- The wall of a compass: it stands on a flat base, surrounds the dial and carries the glass.
- Datum: the base's top face at the centre; angles run anticlockwise from east.
- The dial, 62.4 mm across and 0.8 mm thick, must fit inside. At 217° it has a tab 4.7 mm wide, which reaches 33 mm from the centre and must keep the dial from turning. The glass is 67 x 2 mm, with its underside at 9.5 mm. A ring threaded M68 x 0.5 and 2.5 mm high screws down on it and ends flush with the top. Glass thickness varies a little.
- The base has 2.4 mm holes at radius 33.5 mm, at 90°, 200° and 340°, for M2 screws that reach 3 mm above it.
- At 217° a strip 4.5 mm wide ends 34 mm from the centre. It lies from 0.8 to 1.6 mm high, and its end must be able to rise 0.5 mm and stop. No dust may enter there.
- Neighbours outside begin at radius 36 mm.
- Non-magnetic, visible. 1,200 a year.

This is a ring with threads, so it is turned from C360 brass tube; the pocket and screw holes are then milled and tapped from below.

The bore is 63 mm, round the 62.4 mm dial. The outside is 71 mm, 0.5 mm short of the nearest neighbour. That makes a 4 mm wall, enough for M2 holes along its middle with 1 mm on each side. They are 5.5 mm deep for 3 mm of screw.

At 9.5 mm a step 67.5 mm across takes the glass and supports its edge for 2 mm all round. The M68 thread starts half a millimetre below the glass's top, one full pitch, so the ring still clamps a thinner glass. The wall beside the thread is 1.5 mm. A 0.3 mm chamfer leads the ring in.

The strip's end gets a pocket 5 mm wide and 2.1 mm high, whose roof stops it after 0.5 mm. The dial's tab lies in it under the strip, with 0.15 mm on each side. The pocket ends at 34.3 mm, so 1.2 mm of wall closes it to dust.

The model, in CadQuery:

```python
"""Bowl."""

from math import cos, radians, sin
import cadquery as cq

SCREW_D = 2
EDGE = 0.3  # chamfer on turned ends
BOWL_R, BOWL_IN, BOWL_H = 35.5, 31.5, 14
WALL_R = (BOWL_R + BOWL_IN) / 2
BOWL_SCREWS, BOWL_TAP = (90, 200, 340), 5.5  # uneven, so that the bowl fits one way only
BEZEL_D = 68
BEZEL_PITCH = 0.5
BEZEL_H = 2.5
GLASS_T = 2
SEAT_D = 67.5
SEAT_H = BOWL_H - BEZEL_H - GLASS_T
LIFTER_ANGLE = 217
TAIL_R = 1.6
POCKET_L = 34.3
POCKET_W = 5
POCKET_H = 2.1


def polar(r, angle):
    return r * cos(radians(angle)), r * sin(radians(angle))


UNDER_SCREWS = [polar(WALL_R, a) for a in BOWL_SCREWS]


def strip(length, width, height):
    """The room for the strip, from the centre outward."""
    return (
        cq.Workplane("XY")
        .box(length, width, height, centered=(False, True, False))
        .edges("|Z")
        .fillet(TAIL_R)
    )


bowl = cq.Workplane("XY").circle(BOWL_R).extrude(BOWL_H)
for d, z in ((2 * BOWL_IN, 0), (SEAT_D, SEAT_H), (BEZEL_D, BOWL_H - BEZEL_H - BEZEL_PITCH)):
    bowl = bowl.cut(cq.Workplane("XY", origin=(0, 0, z)).circle(d / 2).extrude(BOWL_H))
bowl = bowl.faces(">Z").edges().chamfer(EDGE)

screws = cq.Workplane("XY").pushPoints(UNDER_SCREWS).circle(SCREW_D / 2).extrude(BOWL_TAP)
pocket = strip(POCKET_L, POCKET_W, POCKET_H).rotate((0, 0, 0), (0, 0, 1), LIFTER_ANGLE)

result = bowl.cut(screws).cut(pocket)
```
